A robot's harness hangs through a steel tube in its base and twists ±170° in it all day. Please design a lining that keeps the leads off the steel.

The tube stands upright, bore 42 mm, 118 long. Take its lower end as zero. Inside is a groove, 43.3 diameter, from 19.75 to 24. The lining goes in from below and may not drop out, at 0 to 45 °C. Under the tube's end, four M4 screw heads, 7 across, sit on a 62 mm circle. A rubber bush begins 1.5 mm above the tube's top. The fifteen leads fill a 33 mm circle and enter from below at a slant. There is grease about, and no load beyond the leads' rubbing. Yearly need: 300.

Rubbing leads want a smooth, slippery wall, so I turn it from acetal; a mould would not pay for one simple sleeve. The bore is 38, which leaves 2.5 mm all round the bundle, and its lower mouth has a 3 mm chamfer where the leads come in at a slant.

The first 20 mm are 42.08 across, a light press fit. Acetal shrinks about 0.004 mm per kelvin more than steel at this diameter, so some 20 K of cooling uses up the 0.08. A barb of 42.8 therefore snaps into the groove. Its square side faces down and its ramp leads up; passing the bore squeezes it by under 2%.

Above the barb the sleeve is 41 across and slides in freely, with a 1.5 mm wall. It ends level with the tube. The collar below is 50 across, which stays 2.5 mm inside the screw heads.

The part in CadQuery (millimetres):

```python
"""J1 liner. Keeps the twisting harness off the steel; its lower mouth is flared, and its upper one lies under the rubber bush.
As it is pressed home, a ramped barb snaps into the tube's groove, and keeps it up when cold has loosened the fit.
z points up, and the tube's lower end is at z = 108."""

import cadquery as cq

LEAD = 0.5
CARRIER_Z = 112
TUBE_BORE = 42
TUBE_FLANGE_T = 4
TUBE_TOP = 226
TUBE_LINER_BORE, TUBE_LINER_GRIP, TUBE_LINER_COLLAR, TUBE_LINER_MOUTH = 38, 20, (50, 4), 3
BARB_D = TUBE_BORE + 0.8
BARB_LAND = 1
BARB_L = 4

TUBE_END = CARRIER_Z - TUBE_FLANGE_T
BARB_FROM = TUBE_END + TUBE_LINER_GRIP
BARB_TO = BARB_FROM + BARB_L

collar_r = TUBE_LINER_COLLAR[0] / 2
collar_z = TUBE_END - TUBE_LINER_COLLAR[1]
grip_r = (TUBE_BORE + 0.08) / 2
tip_r = (TUBE_BORE - 0.5) / 2
upper_r = (TUBE_BORE - 1) / 2
bore_r = TUBE_LINER_BORE / 2

# corners (radius, z)
profile = [
    # collar
    (collar_r - LEAD, collar_z),
    (collar_r, collar_z + LEAD),
    (collar_r, TUBE_END - LEAD),
    (collar_r - LEAD, TUBE_END),
    # grip
    (grip_r, TUBE_END),
    (grip_r, BARB_FROM),
    # barb
    (BARB_D / 2, BARB_FROM),
    (BARB_D / 2, BARB_FROM + BARB_LAND),
    (tip_r, BARB_TO - LEAD),
    (tip_r, BARB_TO),
    # upper length
    (upper_r, BARB_TO + 1),
    (upper_r, TUBE_TOP - LEAD),
    (upper_r - LEAD, TUBE_TOP),
    # bore, down to the flared mouth
    (bore_r + LEAD, TUBE_TOP),
    (bore_r, TUBE_TOP - LEAD),
    (bore_r, collar_z + TUBE_LINER_MOUTH),
    (bore_r + TUBE_LINER_MOUTH, collar_z),
]

result = cq.Workplane("XZ").polyline(profile).close().revolve(360, (0, 0), (0, 1))
```
